UV lamps stand on a wooden shelf, and their leads run in grooves in its far side. The grooves need a lid that also stops a pull on a lead from reaching the lamp holder.

Datum: the middle of the shelf's rear edge, against a back panel; y points away from the panel.
- Lamp holders' leads come through at x = 0, ±74 and ±148, y = 36.
- From there, straight grooves 6 mm wide and 3.5 mm deep run to 14 mm holes at x = ±37 and ±111, y = 11. The first and last 15 mm of each groove are 10 mm deep, to give the lead room to bend. The leads are 4 mm thick and leave the shelf through the 14 mm holes.
- The part is fitted after the leads, which can't be unplugged.
- Guard bars sit in the shelf from y = 55 outward. The shelf is 434 mm wide.

Stray UV-C reaches this place. 40 a year.

The grip comes from the depths: a 4 mm lead in a 3.5 mm groove stands 0.5 mm proud, and a flat lid screwed down pinches it by that much. Between the deeper bends at its ends, about 15 mm of each lead is held.

I rout the lid from 4 mm plywood. Many plastics turn brittle under UV-C, and wood screws to wood without inserts.

At 340 x 50 mm it covers all five lead entries, with 22 mm to spare at the ends, and stops 5 mm short of the guard bars. Four notches, 26 mm wide and 24 mm deep, open toward the back panel. They let the lid slide in round leads that are already in place, and leave the 14 mm holes free. Three 4 mm holes take tapping screws: one in the middle near the rear edge, and two farther forward at x = ±111, clear of the grooves.

The model, in FreeCAD:

```python
"""Lead cover. It shuts the grooves of a ledge and pinches each lead by 0.5, so that no pull reaches a lamp holder."""

import FreeCAD as App
import Part
from FreeCAD import Vector

TUBE_PITCH = 74
TUBE_OFF = 36
TUBES = 5
TUBE_X = [(k - (TUBES - 1) / 2) * TUBE_PITCH for k in range(TUBES)]
LEAD_WAYS = [(x + TUBE_PITCH / 2, 11) for x in TUBE_X[:-1]]
LEAD_COVER = (340, 50, 4)
LEAD_COVER_NOTCH = 26
LEAD_COVER_SCREWS = [(LEAD_WAYS[0][0], TUBE_OFF), (0, 14), (LEAD_WAYS[-1][0], TUBE_OFF)]
TAPPING_CLEAR = 4


def drilled(plate, points, d):
    """Round holes through the plate."""
    return plate.cut([Part.makeCylinder(d / 2, LEAD_COVER[2] + 2, Vector(x, y, -1)) for x, y in points])


def notch(x, y):
    """A notch with a round end about (x, y), open toward -y."""
    r = LEAD_COVER_NOTCH / 2
    a, b = Vector(x - r, -1, -1), Vector(x - r, y, -1)
    c, d = Vector(x + r, y, -1), Vector(x + r, -1, -1)
    wire = Part.Wire([
        Part.LineSegment(a, b).toShape(),
        Part.Arc(b, Vector(x, y + r, -1), c).toShape(),
        Part.LineSegment(c, d).toShape(),
        Part.LineSegment(d, a).toShape(),
    ])
    return Part.Face(wire).extrude(Vector(0, 0, LEAD_COVER[2] + 2))


cover = Part.makeBox(*LEAD_COVER, Vector(-LEAD_COVER[0] / 2, 0, 0))
cover = cover.makeFillet(4, [e for e in cover.Edges if e.BoundBox.ZLength > LEAD_COVER[2] / 2])
cover = cover.cut([notch(x, y) for x, y in LEAD_WAYS])  # open toward the panel, so that it goes on after the leads
cover = drilled(cover, LEAD_COVER_SCREWS, TAPPING_CLEAR)

result = cover
Part.show(result)
```
